On a mobile robot a steel bar passes over the battery from one chassis cheek to the other, and something soft must fill the space between. The datum is the middle of the battery's top face. The battery is 165 mm wide, 183 mm high and weighs 7.5 kg. The bar's flat underside lies 4 mm above it and is at least 36 mm wide; the bar's middle is 15 mm ahead of the datum, toward the robot's front. The cheeks' inner faces are 98 mm to each side. The battery must neither hop on floor joints nor rock sideways when the robot turns or stops at 3 m/s², which is 23 N. Bar and pad come off together when the battery is changed. A deck 44 mm above the battery's top leaves no room to lift them off, so they are raised 10 mm and drawn out to the rear. We build 25 robots a year, for indoor use.

One piece of foam can do both jobs if it is shaped as a saddle. The top is 6 mm thick when free and is squeezed to 4 mm under the bar. That preload holds the battery down and takes up tolerances in its height.

Two legs, each 15.5 mm wide, fill the gaps between battery and cheeks and hang 30 mm below the underside of the free top. A sideways load of 23 N spreads over about 27 × 25 mm of leg, or 0.03 N/mm².

I cut the saddle's profile from 25 mm foam sheet, so the sheet's thickness becomes the pad's width, which fits under the bar. Laser cutting makes the whole shape in one flat cut. The legs go in from the rear, beside the battery, and its upright edges, rounded to 8 mm, lead them into the gaps. Chamfers of 3 mm at the ends of the legs ease the last 10 mm down. The top is bonded to the bar, so the pad cannot be left out after a battery change.

CAD program (CadQuery, mm):

```python
"""Battery pad. A saddle whose legs fill the gaps to the cheeks. It is drawn free; the bar squeezes its top by a third.

Z is up. The origin is the middle of the free top's underside: 15 mm ahead of the middle of the battery's top face and, as drawn, 2 mm below it.
"""

import cadquery as cq

CHEEK_X = 98
BATTERY = (165, 150, 183)
PAD_W = 25
PAD_T = 6
PAD_LEG = 36

battery_gap = cq.Workplane("XY", origin=(0, 0, -PAD_LEG)).box(
    BATTERY[0], PAD_W, PAD_LEG, centered=(True, True, False)
)

result = (
    cq.Workplane("XY", origin=(0, 0, PAD_T - PAD_LEG))
    .box(2 * CHEEK_X, PAD_W, PAD_LEG, centered=(True, True, False))
    .cut(battery_gap)
    .faces("<Z")
    .edges("|Y")
    .chamfer(3)
)
```
